A contactor breaks 480 V in open-topped channels. This lid shuts them over the arcs.
- Datum: the middle of the channels' top face; x across them, y along them.
- Channels: at x = -30, -10, 10 and 30, each 17 mm wide. Copper straps lie 25 mm deep and run out at both ends.
- Terminal screws: heads from y = 27.5 outward, to stay reachable.
- Moving posts: up to 2 mm below the face.
- Flag: 6 mm square, at x = 30, y = 0. It rises 7 mm above the face with the contacts open, 1 mm closed, and must show which.
- Six steel arc horseshoes, at y = ±21.5 in the first three channels, tops 7 mm deep. Each has a tab 6 mm wide, 1.2 thick and 3.8 high, to be held here.
- Screws of 3.5 mm pass at x = ±46.
- Arcs of up to 66 A; gas must get out at the ends.
- 3,000 a year.

Arcs burn right under this lid, so I mould it in BMC, a glass-filled thermoset that doesn't soften as a thermoplastic would. It is compression moulded, and one piece carries everything.

The lid is 83 x 53 mm and 3 thick. It ends at y = 26.5, 1 mm before the terminal screws' heads.

At both ends of each channel a skirt hangs 21 mm down. It shields whoever works at the terminals, and stops 4 mm above the strap, which leaves a vent for the gas. The skirts are 16.4 mm wide, 0.3 mm clear of each wall.

Six blocks, 7 mm high, reach down to the horseshoes. A slot in each, tapered for the mould, grips the tab, so lid and horseshoes go on together.

The flag has a 7.5 mm window. With the contacts open it stands 4 mm out of the lid; closed, it sinks 2 mm below the surface, so a glance tells. Keep fingers off it: pressed flush with the lid, it has moved the contacts 4 mm, which is their whole gap, and the motor can start.

Ears at x = ±46 have 4 mm holes for the two screws.

The part in FreeCAD (millimetres):

```python
"""Arc cover."""

import FreeCAD as App
import Part
from FreeCAD import Vector
from math import radians, sqrt, tan

DRAFT, FINE_DRAFT = 1, 0.6
PLAY = 0.2
TAPPING_CLEAR = 4
STARTER_W = 84
WAYS = (-30, -10, 10, 30)  # three main poles, then the holding contact
MAIN_WAYS, CONTROL_WAY, WAY_W = WAYS[:3], WAYS[3], 17
EARS = [(-46, 0), (46, 0)]
EAR_D = 10
FLAG_WINDOW = 7.5
DECK_T = 10
DECK_H = 37
HOOD_L = 53
LID_T = 3
SKIRT_T, SKIRT_VENT = 2.2, 6
QUENCHER_T = 1.2
QUENCHER_Y = 21.5
QUENCHER_TAB, QUENCHER_SEAT = (6, 4), (11, 7, 7)  # width and depth of the tab's slot; the block that it is cut in


def mid(size, centre=0):
    """The span of that size about a centre."""
    return centre - size / 2, centre + size / 2


def sided(side, span, centre=0):
    """A span on one side (1 or -1) of a centre."""
    return tuple(sorted(centre + side * end for end in span))


def rect(u, v, z, r=0):
    (u0, u1), (v0, v1) = u, v
    if not r:
        corners = [(u0, v0), (u1, v0), (u1, v1), (u0, v1), (u0, v0)]
        return Part.makePolygon([Vector(x, y, z) for x, y in corners])
    k = r * (1 - sqrt(0.5))  # from a corner's sides to the middle of its arc
    edges = [
        Part.LineSegment(Vector(u0 + r, v0, z), Vector(u1 - r, v0, z)),
        Part.Arc(Vector(u1 - r, v0, z), Vector(u1 - k, v0 + k, z), Vector(u1, v0 + r, z)),
        Part.LineSegment(Vector(u1, v0 + r, z), Vector(u1, v1 - r, z)),
        Part.Arc(Vector(u1, v1 - r, z), Vector(u1 - k, v1 - k, z), Vector(u1 - r, v1, z)),
        Part.LineSegment(Vector(u1 - r, v1, z), Vector(u0 + r, v1, z)),
        Part.Arc(Vector(u0 + r, v1, z), Vector(u0 + k, v1 - k, z), Vector(u0, v1 - r, z)),
        Part.LineSegment(Vector(u0, v1 - r, z), Vector(u0, v0 + r, z)),
        Part.Arc(Vector(u0, v0 + r, z), Vector(u0 + k, v0 + k, z), Vector(u0 + r, v0, z)),
    ]
    return Part.Wire([edge.toShape() for edge in edges])


def slot(start, end, width, z):
    """A slot along X, from the left centre to the right one."""
    (x0, y), (x1, _), r = start, end, width / 2
    edges = [
        Part.LineSegment(Vector(x0, y - r, z), Vector(x1, y - r, z)),
        Part.Arc(Vector(x1, y - r, z), Vector(x1 + r, y, z), Vector(x1, y + r, z)),
        Part.LineSegment(Vector(x1, y + r, z), Vector(x0, y + r, z)),
        Part.Arc(Vector(x0, y + r, z), Vector(x0 - r, y, z), Vector(x0, y - r, z)),
    ]
    return Part.Wire([edge.toShape() for edge in edges])


def inset(span, draft):
    """How far a drafted wall has moved in at the span's end."""
    return abs(span[1] - span[0]) * tan(radians(draft))


def pad(u, v, span, draft, r=0):
    """A rectangular block over a span in Z; it narrows from the span's start."""
    d = inset(span, draft)
    start = rect(u, v, span[0], r)
    end = rect((u[0] + d, u[1] - d), (v[0] + d, v[1] - d), span[1], r - d if r else 0)
    return Part.makeLoft([start, end], True, True)


def ears(span):
    """The lobes at both sides that the contactor's two screws pass."""
    start = slot(*EARS, EAR_D, span[0])
    end = slot(*EARS, EAR_D - 2 * inset(span, FINE_DRAFT), span[1])
    return Part.makeLoft([start, end], True, True)


(seat_w, seat_l, seat_h), (tab_w, tab_l) = QUENCHER_SEAT, QUENCHER_TAB
lid = pad(mid(STARTER_W - 1), mid(HOOD_L), (0, LID_T), FINE_DRAFT, 1)
pads = [ears((0, LID_T))]
cuts = []
for x in WAYS:  # skirts close the arc chambers, but for a vent over each contact
    for side in (1, -1):
        skirt_y = sided(side, (HOOD_L / 2 - SKIRT_T, HOOD_L / 2))
        pads.append(pad(mid(WAY_W - 3 * PLAY, x), skirt_y, (0, DECK_T + SKIRT_VENT - DECK_H), FINE_DRAFT))
for x in MAIN_WAYS:
    for y in mid(2 * QUENCHER_Y):
        pads.append(pad(mid(seat_w, x), mid(seat_l, y), (0, -seat_h), DRAFT))
        cuts.append(pad(mid(tab_w, x), mid(QUENCHER_T, y), (-seat_h, tab_l - seat_h), FINE_DRAFT))
cuts.append(pad(mid(FLAG_WINDOW, CONTROL_WAY), mid(FLAG_WINDOW), (0, LID_T), DRAFT, 0.5))
for x, y in EARS:
    bore_r = TAPPING_CLEAR / 2
    cuts.append(Part.makeCone(bore_r, bore_r - inset((0, LID_T), DRAFT), LID_T, Vector(x, y, 0)))

cover = lid.multiFuse(pads).removeSplitter()
for tool in cuts:
    cover = cover.cut(tool)

result = cover.removeSplitter()
Part.show(result)
```
